In a crawler's hollow side beam, a heavy spring pushes the front wheel forward. This part takes the spring's thrust at the rear and passes it to the beam.

Datum: the wheels' centre height and the beam's middle.
- Beam walls at 92 mm each side; underside of the roof at +109; inside bends of radius 18. The beam is open below.
- The spring's rear seat is a 136 mm disc centred at +28. It presses on the front face.
- The seat has a spigot 60 in diameter with two upright flats 48 apart, 14 long. It must be centred and kept from turning.
- A 44 mm washer and its nut must pass through from the front at assembly.
- Two rails end against the front face, one along each wall: 12 wide, from -35.5 to -47.5.
- Thrust: up to 37 kN from the track's pull, 55 kN in shocks.
- Mud and water; 200 a year.

The thrust has to reach two walls 184 mm apart, so a plate straight across the beam is the shortest path. I cut it by laser from 15 mm S355, which welds to the walls, the roof and the rails.

It runs from -68 to +109, so both rail ends land fully on it. The upper corners are cut 18 x 18 to clear the inside bends. That leaves 159 mm of edge on each wall, and 55 kN / (2 x 159 x 15) = 12 MPa in shear there. Bending between the walls is the harder case and should be checked in a load test at 55 kN.

The opening is a 61 mm circle cut off by flats 49 apart. The spigot drops in with 0.5 mm a side and can't turn, and the 44 mm washer passes. At 15 mm the plate is just thicker than the 14 mm spigot, so the spigot doesn't stand out behind.

CAD program (OpenSCAD, mm):

```openscad
// Reaction plate.

$fn = 96;

AXLE_Z = 268;
BEAM_W = 200;
BEAM_T = 8;
BEAM_R = 18;
BEAM_TOP = 385;
INSIDE = BEAM_W / 2 - BEAM_T;
REACTION_T = 15;
REACTION_PLAY = 1;
BULKHEAD_BOTTOM = 200;
TENSION_RISE = 28;
SPIGOT_D = 60;
SPIGOT_FLATS = 48;

// A plate across the inside of the beam, about the wheels' centre line; its upper corners clear the bends.
module web_outline(bottom = BULKHEAD_BOTTOM, cut = BEAM_R) {
    low = bottom - AXLE_Z;
    top = BEAM_TOP - BEAM_T - AXLE_Z;
    polygon([
        [-INSIDE, low],
        [INSIDE, low],
        [INSIDE, top - cut],
        [INSIDE - cut, top],
        [-INSIDE + cut, top],
        [-INSIDE, top - cut]
    ]);
}

module spigot_hole() {
    intersection() {
        circle(d = SPIGOT_D + REACTION_PLAY);
        square([SPIGOT_FLATS + REACTION_PLAY, 2 * SPIGOT_D], center = true);
    }
}

linear_extrude(REACTION_T)
    difference() {
        web_outline();
        translate([0, TENSION_RISE]) spigot_hole();
    }
```
